Under a worm gearbox on a pipe saw, this part is the removable oil pan. Its joint is flat, 40 mm below the spindle's axis, on a case 130 mm long and 120 mm wide whose opening is 114 × 50 mm; the case has an O-ring groove round that opening, 123.5 × 59.5 mm over its outer edge, and M5 holes at ±48 mm along and ±36 mm across. A wheel 111 mm in diameter and 32 mm wide turns on the axis and dips through the joint, while the 160 mm saw on the same axis must cut 16 mm deep with 2 mm to spare, so nothing may hang more than 22 mm below the joint; an R1/4 drain plug is needed, and 200 pans a year.

The wheel needs depth and the saw needs the same space, so the pan must be shallow and follow the wheel. I mill it from 6061 plate, 130 × 86 mm and 19 mm thick.

The wheel dips 15.5 mm below the joint. A pocket 56 mm long and 16.5 mm deep clears it by 1 mm and leaves a 2.5 mm floor. Toward the ends the wheel's rim has risen, so there the pocket, 110 mm long overall, is only 9 mm deep. That leaves 10 mm of metal, enough for a drain's thread, but a drain there can't empty the deep pocket, whose floor lies 7.5 mm lower: up to 20 cm³ of old oil would stay there with its wear dust. The 2.5 mm floor has no room for a plug.

So the drain runs level through the side away from the saw, where the wall is 18 mm thick, and opens into the deep pocket. The lowest line of its 11.8 mm bore is 0.6 mm above the floor, so less than 2 cm³ of oil stays. It sits 22 mm from the middle, because the spindle's bearing cap hangs 7 mm below the joint just beside the pan, and the plug must come out past it. Only 2.4 mm of metal is left under the thread, so the plug goes in with sealant and isn't forced. The hole costs one more clamping.

The joint face outside the pocket stays flat to close on the O-ring. Four M5 screws stand outside the ring. Their counterbores are 10 mm deep, so the heads lie well inside the plate and can't touch the pipe.

At 19 mm the pan leaves 21 mm of saw below it for a 16 mm wall.

The part in build123d (millimetres):

```python
"""Sump plate, drawn upside down: the joint face is on z = 0, the underside on z = 19; x runs across the case, y along it."""

from build123d import *

G14 = 13.157
G14_DRILL = 11.8
CLEAR = {5: 5.5, 6: 6.6, 8: 9, 10: 11, 12: 13.5}
SINK = {5: 10, 6: 11, 8: 15, 10: 18}  # counterbores for socket cap screws
SUMP_L = 130
SUMP_W = 86
SUMP_T = 19
ROOM_W = 50
ROOM_R = 11
PAN_TIERS = [(110, 9), (56, 16.5)]
SUMP_SCREWS = [(x, y) for x in (-36, 36) for y in (-48, 48)]
SUMP_SINK = 10
OIL_DRAIN = (22, 10)  # y and z, in the side away from the saw; the plug comes out past the spindle's bearing cap


def spread(place, points):
    return [place * Pos(*p) for p in points]


def sunk(*corners):
    """Cuts a hole of these (diameter, depth) corners down from each current location."""
    points = [(0, 0), *((d / 2, -depth) for d, depth in corners)]
    points += [(0, points[-1][1])] if points[-1][0] else []
    add(Solid.revolve(Plane.XZ * Face(Wire.make_polygon(points)), 360, Axis.Z), mode=Mode.SUBTRACT)


def through(d, depth):
    sunk((d, 0), (d, depth))


def counterbored(d, head, depth):
    sunk((SINK[d], 0), (SINK[d], head), (CLEAR[d], head), (CLEAR[d], depth))


def cut_wheel_room(tiers, joint=0):
    for length, depth in tiers:
        with BuildSketch(Plane.XY.offset(joint)) as room:
            RectangleRounded(ROOM_W, length, ROOM_R)
        extrude(room.sketch, depth, mode=Mode.SUBTRACT)


with BuildPart() as pan:
    with BuildSketch():
        RectangleRounded(SUMP_W, SUMP_L, 4)
    extrude(amount=SUMP_T)
    cut_wheel_room(PAN_TIERS)
    with Locations(*spread(Pos(0, 0, SUMP_T), SUMP_SCREWS)):
        counterbored(5, SUMP_SINK, SUMP_T)
    with Locations(Location(Plane((SUMP_W / 2, *OIL_DRAIN), (0, 1, 0), (1, 0, 0)))):
        through(G14, 12)  # the thread ends short of the O-ring
        through(G14_DRILL, 24)  # into the deep pocket, just above its floor

result = pan.part
```
